Take the motor's axis at the underside of its mounting plate as the datum, with x to the right, y to the rear and z up. A servo and gearbox, 60 mm square, hang 146 mm down from there on the carriage of a hail tester, and need a cover against splashes and fingers. The servo's socket faces +x at z -132 and reaches x 39; an 8 mm lead enters it. The plate offers screw places at x ±38, y -20. A fixed block stands behind at y 35; plate and motor can sit up to 1.35 mm nearer to it while a belt is slack, and move away from it as the belt is tightened. A fixed collar's top face lies at z -156, under the rear half. The motor runs slowly and in short moves. Twenty covers are needed a year.

The tight direction is y. From the motor's side at 30 mm to the block at 35 mm, less 1.35 mm of shift, 3.65 mm remain: 1 mm of air, a 2.5 mm wall and 0.15 mm to spare. That wall goes all round, so the cover is 67 mm deep. Across x it is 90 mm, which takes in the socket and the two screw bosses beside the gearbox.

A one-piece cup with inner bosses suits nylon powder printing, and twenty a year would not pay for a mould. The bosses are 16 mm long with 2.3 mm pilot holes for tapping screws driven down through the plate.

A 24 mm hole opposite the socket leaves 8 mm round the lead, and through that ring splashes, and a fingertip that pushes the lead aside, could reach the socket. A slit rubber grommet, 24 mm to 8 mm, therefore closes it; it goes on round the lead with its slit down, and its inner lip has 3.5 mm before the socket. Slots for warm air are left out, as splashes would run down from them onto the socket, and a motor that runs slowly and in short moves gives little heat. With a closed floor, water that still got in could stand at least 9.5 mm deep, 2 mm above the servo's underside, before it left by the hole, so the floor has a 6 mm drain hole at x 20, y -22, clear of the collar.

The cup is 156 mm deep, with 7.5 mm of air under the servo. Its bottom comes flush with the collar's face, so a print that comes out long must be eased there.

The model, in CadQuery:

```python
"""Motor cover."""

import cadquery as cq

PILOT_HOLE = 2.3  # for 2.9 mm tapping screws in plastic
SERVO = 60
SERVO_PLUG = 14
REDUCER_L = 70
CARRIAGE_SERVO_L = 76
COVER_W = 90
COVER_DEPTH = 67
COVER_R = 10
COVER_WALL = 2.5
COVER_SCREWS = ((-38, -20), (38, -20))
HEAD_H = 156


def rounded(width, length, radius, height):
    return cq.Workplane("XY").rect(width, length).extrude(height).edges("|Z").fillet(radius)


cover = rounded(COVER_W, COVER_DEPTH, COVER_R, -HEAD_H).faces("<Z").edges().fillet(3)
cover = cover.cut(
    rounded(COVER_W - 2 * COVER_WALL, COVER_DEPTH - 2 * COVER_WALL, COVER_R - COVER_WALL, COVER_WALL - HEAD_H)
)

screws = cq.Workplane("XY").pushPoints(COVER_SCREWS)
cover = cover.union(screws.circle(10 / 2).extrude(-16))
cover = cover.cut(screws.circle(PILOT_HOLE / 2).extrude(-11))

cable = (
    cq.Workplane("YZ", origin=(SERVO / 2, 0, SERVO_PLUG - REDUCER_L - CARRIAGE_SERVO_L))
    .circle(24 / 2)
    .extrude(COVER_W - SERVO / 2)
)
cover = cover.cut(cable)  # takes a slit grommet, 24 to 8

drain = cq.Workplane("XY", origin=(20, -22, -HEAD_H)).circle(6 / 2).extrude(COVER_WALL)
cover = cover.cut(drain)  # drain, clear of the collar

result = cover
```
